Inside a robot joint, four wires must pass through a hollow motor shaft that turns at 3,025 rpm. This part shields them. It turns slowly with the joint's output and also carries the output encoder.

Distances run backward from the output face, along the axis:

- 0 to 9 mm: aluminium hub, 10 mm bore, which drives the part. In front of it, a rubber guard with a 9.6 mm socket needs 2.5 mm to grip.
- 10.1 to 13.1 mm: lip seal for a 12 mm shaft, fixed in the motor shaft. It holds back grease.
- 119.9 to 124.9 mm: ball bearing 10 x 19 x 5, also in the motor shaft. It must not be loaded axially.
- 129.9 to 135.9 mm: encoder hub, 10 mm bore, adjustable by 0.8 mm either way. Two M2.5 set screws clamp it at 133.65 mm, 90° apart.

The motor shaft's bore is 13 mm. The wires lie in a liner 7.9 mm across. The part goes in from the front. We build 4,500 a year.

A seal lip runs on this tube at π × 12 × 3,025 / 60,000 = 1.9 m/s, so it needs a hard, ground track. I take 42CrMo4 precision tube, turn its ends, harden the track and grind the seats in one set-up.

The bore is 8 mm for the liner. The body is 11.92 mm, within h11 for the seal, and clears the spinning shaft by 0.54 mm all round. In front it steps down to 10.04 mm, a press fit in the hub, and the step sets the depth.

The rear journal is 9.992 mm, so it slides in the bearing, and its shoulder stops 1 mm short of the inner ring. That keeps axial load off. A 1.5 mm cone leads the seal's lip onto the body as the tube goes in.

Two flats, 0.2 mm deep and 4 mm long, take the set screws, so their marks can't jam the encoder hub. The journal's wall is 1 mm, enough for an encoder ring. The whole tube is 137.9 mm long.

The part in build123d (millimetres):

```python
"""Large wire tube. Z runs toward the output, whose face lies at Z = 78.5."""

import math
from types import SimpleNamespace
from build123d import *

CLOSE = 0.004  # the journal's radius is this much under that of its bearing's bore
DRIVE_FIT = 0.02  # on the radius of steel that is pressed into aluminium
STANDOFF = 15
HOLDER_POST = 10
CAP_POST = 30
BOARD = 1.6
READER, READER_GAP, CODE_RING = (5, 5, 0.9), 0.4, 1.5
RING_TRAVEL = 0.8  # each ring's hub slides this far either way to set the gap; the parts between ring and reader stray 0.7 at most
POLE, TRACKS = 1.28, 3.6  # iC-MU: pole width on the master track, and the step from there to the nonius track
HUB_FLAT = 0.2
TUBE_GROUND, TUBE_CONE = 0.04, 1.5  # off the wire tube's radius, which leaves h11 for its seal, and the lead-in for the seal's lip
CLUTCH_WASHER = 1
GUARD_GRIP = 2.5
GUARD_COLLAR = 2
MOTOR_PLUG_HEIGHT = 10


def module(**sizes):
    """A joint module's sizes. Z runs along its axis toward the output, X along the side port; *_r are radii."""
    m = SimpleNamespace(**sizes)
    m.face = m.seam + m.recess
    m.floor = m.port_rim - m.recess
    m.rim_back = m.face - m.rim_thickness
    m.ring_from = m.nose - 1.5
    m.spline_back = m.gear_face - m.spline_width
    m.gear_back = m.gear_face - m.gear_length
    m.race_front = m.spline_back - 1
    m.cam_front = m.gear_face - 0.3
    m.cam_back = m.cam_front - m.cam_length
    m.key_at = m.cam_front - m.cam_length / 2
    m.shaft_front = m.gear_face + 2.7
    m.hub_back = m.gear_face + 3.5
    m.shoulder = m.gear_back - m.front_plate
    m.web_back = m.shoulder - m.web
    m.stack_back = m.stack_front - m.stack
    m.star_front = m.collar_face - m.lining
    m.star_back = m.star_front - m.star
    m.washer_front = m.star_back - m.lining
    m.spring_front = m.washer_front - CLUTCH_WASHER
    m.clip_back = m.spring_front - m.spring_height - m.star_clip[1]
    m.shroud_front = m.collar_face + 0.5
    m.star_seat_r = m.star_clip[0] / 2
    m.rear_bearing = m.bearing_front - m.bearing[2]
    m.seat_floor = m.rear_bearing - m.wave - m.shim[2]
    m.board_under = m.carrier_back - STANDOFF
    m.board_top = m.board_under - BOARD
    m.holder = m.board_top - HOLDER_POST
    m.cap_boss = m.carrier_back - CAP_POST
    m.motor_ring = m.board_under + READER[2] + READER_GAP
    m.shaft_back = m.motor_ring + RING_TRAVEL
    m.output_ring = m.board_top - READER[2] - READER_GAP
    m.reader_r = round(4 * (m.pole_pairs * POLE / math.pi - TRACKS / 2)) / 4  # midway between the tracks, on the board's grid
    m.stub_r = m.tube_bearing[0] / 2
    m.motor_hub = SimpleNamespace(bore_r=m.bearing[0] / 2 - 1.5, length=9, flat=7.8, screw_angles=(0,))
    m.output_hub = SimpleNamespace(bore_r=m.stub_r, length=6, flat=4, screw_angles=(0, 90))
    m.tube_back = m.output_ring - CODE_RING - m.output_hub.flat
    m.tube_front = m.face + GUARD_GRIP
    m.liner_back = m.holder + GUARD_COLLAR - GUARD_GRIP + RING_TRAVEL
    m.seal_back = m.shaft_front - m.tube_seal[2] - 0.3
    m.fet_angles = [m.stage + (k - 2.5) * m.fet_step for k in range(6)]
    m.bridge_angles = (m.stage - m.bridge_span, m.stage + m.bridge_span)
    m.motor_plug = ((m.lead + 4, 3 * m.lead_pitch + 1, MOTOR_PLUG_HEIGHT), m.lead_pitch, 3)
    m.output_angles = [360 * k / m.output_pairs + side * m.output_spread + 180 / m.output_pairs
                       for k in range(m.output_pairs) for side in (-1, 1)]
    return m


LARGE = module(
    name="Large", screw=4,
    # skin
    barrel_r=59, port_r=58, port_rim=68.5, front=61, nose=67, seam=72, blend=1.5, step_apex=27, step_end=59.5,
    rim=-46.3, skirt=1.8, bead_r=61.3, bead_width=8.5, cap_face=-75, cap_r=57.9, cap_edge=5.5, cap_wall=2.6,
    post_r=48, post_angles=(45, 135, 225, 315), post_stud=8,
    # coupling
    recess=6.5, pilot_r=55.5, land_r=56.5, rim_thickness=7.5, neck_r=44.5, bolt_r=50, bolt_length=16, keyhole=8.5, twist=9,
    bolt_angles=(33, 54, 75, 105, 126, 147, 213, 234, 255, 285, 306, 327),  # none near 0 or 180, where a side port's floor is thin
    rib=2, rib_rings=(16, 44), window=(-30, 9, 16), face_o_ring=87,
    # reducer with its crossed roller bearing
    ratio=121, rated=133, peak=207, speed=150, gear_face=66, gear_length=34, gear_r=55, pitch_r=31.75, spline_r=42.5, spline_width=10,
    relief_r=32.7, brim=3.3, race_r=44.5, roller=3, gear_bolt_r=51, gear_bolts=12, gear_screw=35, o_rings=(92, 67),
    output_r=38.5, output_pairs=8, output_spread=11.25, output_screw=25, cam_r=11, cam_length=14, key=(4, 10, 2.5), cam_clip=(22, 1.2, 21),
    # motor, shaft and carriers
    front_plate=5, web=6, stator_r=42.5, stack=23, stack_front=20, winding=5.5, stator_rim=2.2, gap_r=31.5, rotor_r=25.5, collar_r=27,
    sleeve_bore_r=41.5, sleeve_r=44.5, sleeve_end=-26.5, shell_r=54.3, bearing=(25, 37, 7), bearing_front=-23, seal=(25, 33, 4),
    wave_strip=0.5, wave=0.7, wave_free=1.45, shim=(26, 37, 1.1),
    carrier_r=53, carrier_back=-33.5, carrier_bolt_r=48, carrier_angles=(30, 120, 210, 300), carrier_screw=16,
    # brake and its clutch
    collar_face=-13.5, lining=0.8, star=1.5, star_r=34, star_hub_r=22, star_arm=(12, 3.5, 4), star_clip=(30, 1.5, 28.6),
    washer_r=24, washer_flat=13.5, spring=(46.5, 30.5, 0.55), spring_height=0.85, spring_free=1.4,
    pin_at=(31.5, 90), pin=8, tail=3, stroke=4, solenoid=20, solenoid_thread=12, shroud=(37.6, 38.8),
    # encoders and wire tube
    pole_pairs=64, code_r=28, reader_angles=(0, 90), tube_r=6, tube_bore_r=4, tube_bearing=(10, 19, 5), tube_seal=(12, 16, 3),
    hub_r=17, hub=4, hub_bolt_r=12.5, hub_screw=8, setting_angle=238,
    # board with its power stage and heat bridge
    board_screw=3, mount_r=33.5, standoff_angles=(42, 305), dowel_angles=(122, 288),
    stage=180, fet=(6, 5, 1), fet_step=12, bridge=9, bridge_span=44,
    # wires, terminals and sockets
    way_r=50.3, way=(45.5, 22), wire=2.6, lanes=((0.4, 1.3), (-1.4, 0.6)), lead=2, lead_pitch=5.5, leg=1.6, motor_plug_r=41, sensor_plug_r=47.5,
    terminal=(12.5, 15.3, 21.5), terminal_pitch=7.62, terminal_entry=7, terminal_leg=2.3, terminals=((35.5, 0), (41, 270)), outlet=(46, 247),
    can_sockets=((46, -24), (34, 66)), brake_socket_r=46,
)
FLIP = Rot(180, 0, 0)


def spot(radius, angle, z, back=False):
    """A place round the axis, X outward; Z looks forward, or backward."""
    return Rot(0, 0, angle) * Pos(radius, 0, z) * (FLIP if back else Location())


def circle_of(radius, angles, z, back=False):
    return [spot(radius, angle, z, back) for angle in angles]


def section(*corners):
    """Half section of a round piece from its corners (r, z); a third number chamfers that corner."""
    with BuildSketch(Plane.XZ) as half:
        with BuildLine():
            Polyline(*[corner[:2] for corner in corners], close=True)
        make_face()
        for r, z, size in (corner for corner in corners if len(corner) == 3):
            chamfer(half.vertices().sort_by_distance((r, z, 0))[0], size)
    return half.sketch


def tube_seats(m):
    """Ground in one set-up (radius, from, to): the seat in the hub, the body with the seal's track, the journal."""
    shoulder = m.shaft_back + m.tube_bearing[2] + 1
    return ((m.stub_r + DRIVE_FIT, m.hub_back, m.tube_front), (m.tube_r - TUBE_GROUND, shoulder + TUBE_CONE, m.hub_back),
            (m.stub_r - CLOSE, m.tube_back, shoulder))


def tube_section(m, stock=0):
    (seat_r, _, _), (body_r, cone, _), (journal_r, _, shoulder) = tube_seats(m)
    seat_r, body_r, journal_r = seat_r + stock, body_r + stock, journal_r + stock
    return section((m.tube_bore_r, m.tube_front, 0.2), (seat_r, m.tube_front, 0.3), (seat_r, m.hub_back), (body_r, m.hub_back),
                   (body_r, cone), (journal_r, shoulder), (journal_r, m.tube_back, 0.3), (m.tube_bore_r, m.tube_back, 0.2))


m = LARGE

with BuildPart() as tube:
    revolve(tube_section(m), Axis.Z)
    with Locations(*circle_of(m.stub_r - HUB_FLAT, [-angle for angle in m.output_hub.screw_angles], m.tube_back)):
        Box(1, m.stub_r, m.output_hub.flat, align=(Align.MIN, Align.CENTER, Align.MIN), mode=Mode.SUBTRACT)

result = tube.part
```
